This part joins a conveyor's carrier frame to the top of a stand column and lets the frame tilt 15° each way about a horizontal pivot. Take the pivot axis and the frame's outer side as datums. The frame offers a flat steel pad 77 mm above the pivot, 30 mm wide inward from the outer side and 130 mm long, with M6 threads 22.5 mm in and 48 mm to each side. The column's head is 30 mm thick and reaches 36 mm above the pivot, with its near face 15 mm in. It has a 30 mm bore, 12.5 mm deep, on the pivot, then an 11 mm hole for an M10 bolt from the far side. An M6 screw in the head presses radially into the bore, 23 mm in. One bracket may carry 1,100 N downward. Indoor, dusty air; 160 a year.

The load comes down at the pad's middle, 15 mm in, and leaves at the column's middle, 30 mm in. The plate's own middle is only 6.5 mm in, so at worst, with the frame taking up the offset, the plate bends under 1,100 N x 23.5 mm = 25.9 N m. Just above the 56 mm round, where it is 101 x 13 mm, that makes 9 MPa, and the weight itself adds 1 MPa, so cast A356 is ample. Sand casting suits 160 a year and gives plate, flange and spigot in one piece.

- **Spigot:** 29.92 mm across and 12 mm long, it carries the weight in the head's bore, so the M10 bolt only clamps. The lock screw also bears on it.
- **Thread:** M10, 18.5 mm deep from the spigot's end. The core hole's full width stops 4 mm short of the outer face; the point of a 118° drill leaves 1.4 mm, so the face stays closed.
- **Pad:** a 56 mm round stands 2 mm proud, so only this ring is milled for the head to turn on.
- **Flange:** 10 mm thick and 116 mm long, with two 6.6 mm holes under the frame's threads.

The casting has 1.5° of draft and 2.5 mm of stock on the milled faces.

The model, in build123d:

```python
"""Head bracket."""

from math import radians, tan
from build123d import *

DRAFT, CAST_R, CAST_STOCK = 1.5, 3, 2.5
PROFILE_Z = 689
LEAD_IN = 0.5
TUBE_W = 30
TUBE_H = 50
PAD_T = 8
BRACKET_L = 116
BRACKET_T = 15
BRACKET_FLANGE = 10
BRACKET_SCREW_Y = 48
BRACKET_TOP, BRACKET_PARTING = PROFILE_Z - TUBE_H - PAD_T, 4
THRUST_D = 56
THRUST_H = 2
PIVOT_Z = 554
HEAD_R = 36
SPIGOT_D = 30
SPIGOT_L = 12
SPIGOT_PLAY = 0.08
PIVOT_THREAD_L = 18.5
PITCH = {3: 0.5, 4: 0.7, 5: 0.8, 6: 1, 8: 1.25, 10: 1.5}
CLEARANCE = {3: 3.4, 4: 4.5, 5: 5.5, 6: 6.6, 8: 9, 10: 11}
RUN_OUT = 3
UP = (Align.CENTER, Align.CENTER, Align.MIN)
CUT = Mode.SUBTRACT
X = Vector(1, 0, 0)


def outline(points, plane=Plane.XZ):
    """A closed outline; a third number rounds that corner."""
    if sum(a[0] * b[1] - a[1] * b[0] for a, b in zip(points, [*points[1:], points[0]])) < 0:
        points = points[::-1]
    with BuildSketch(plane) as sketch:
        Polygon(*[p[:2] for p in points], align=None)
        for u, v, radius in (p for p in points if len(p) == 3):
            fillet(sketch.vertices().sort_by_distance((u, v, 0))[0], radius)
    return sketch.sketch


def drafted(sketch, height):
    """One half of a casting, drawn along x from its outline in the parting."""
    parting = Plane(sketch.face().center(), z_dir=X * height)
    with BuildPart() as part:
        extrude(sketch, abs(height), parting.z_dir)
        draft(part.faces().sort_by(Axis.X)[1:-1], parting, DRAFT)
    return part.part


def both_sides(half):
    """The points of a half outline, and their mirror images."""
    return [*half, *[(-p[0], *p[1:]) for p in reversed(half)]]


def screw_hole(d, depth=None):
    """A clearance hole for that thread, at the places in use."""
    Hole(CLEARANCE[d] / 2, depth)


def tapped_hole(d, depth):
    """A blind thread with its core hole, at the places in use."""
    Hole(d / 2, depth)
    Hole((d - PITCH[d]) / 2, depth + RUN_OUT * PITCH[d])


def head_bracket_casting():
    """The origin lies on the pivot, in the outer face; flange, pad and spigot point to +x, and carry stock."""
    top, side, parting = BRACKET_TOP - PIVOT_Z + CAST_STOCK, BRACKET_L / 2, Plane.YZ.offset(BRACKET_PARTING)
    under, web, pad = top - BRACKET_FLANGE - 2 * CAST_STOCK, BRACKET_T - THRUST_H, BRACKET_T + CAST_STOCK
    plate = outline(both_sides([(side, top), (side, under - 2 * CAST_R), (HEAD_R, -HEAD_R, HEAD_R)]), parting)
    with BuildPart() as part:
        add(drafted(plate, -BRACKET_PARTING))
        fillet(part.faces().sort_by(Axis.X)[0].edges().sort_by(Axis.Z)[:-1], CAST_R)
        add(drafted(plate, web - BRACKET_PARTING))
        add(drafted(outline(both_sides([(side, top), (side, under)]), parting), TUBE_W - BRACKET_PARTING))
        fillet(part.edges().sort_by_distance((web, 0, under))[0], CAST_R)
        for d, foot, height in ((THRUST_D, web, pad - web), (SPIGOT_D + 2 * CAST_STOCK, pad, SPIGOT_L)):
            with Locations(Plane.YZ.offset(foot)):
                Cone(d / 2, d / 2 - height * tan(radians(DRAFT)), height, align=UP)
            fillet(part.edges().filter_by(GeomType.CIRCLE).sort_by_distance((foot, d / 2, 0))[0], CAST_R)
    return part.part


top = BRACKET_TOP - PIVOT_Z
with BuildPart() as part:
    add(head_bracket_casting())
    split(bisect_by=Plane.XY.offset(top), keep=Keep.BOTTOM)
    with BuildSketch(Plane.YZ.offset(BRACKET_T)):  # pad, spigot and the flange's underside
        with Locations((0, top - BRACKET_FLANGE)):
            Rectangle(2 * BRACKET_L, top + HEAD_R, align=(Align.CENTER, Align.MAX))
        Circle((SPIGOT_D - SPIGOT_PLAY) / 2, mode=CUT)
    extrude(amount=TUBE_W, mode=CUT)
    with Locations(Plane.YZ.offset(BRACKET_T + SPIGOT_L)):
        Cylinder(SPIGOT_D, 2 * CAST_STOCK, align=UP, mode=CUT)
        chamfer(part.edges().filter_by(GeomType.CIRCLE).sort_by(Axis.X)[-1], LEAD_IN)
        tapped_hole(10, PIVOT_THREAD_L)
    with Locations(*[(TUBE_W - BRACKET_T / 2, s * BRACKET_SCREW_Y, top) for s in (-1, 1)]):
        screw_hole(6, BRACKET_FLANGE)

result = part.part
```
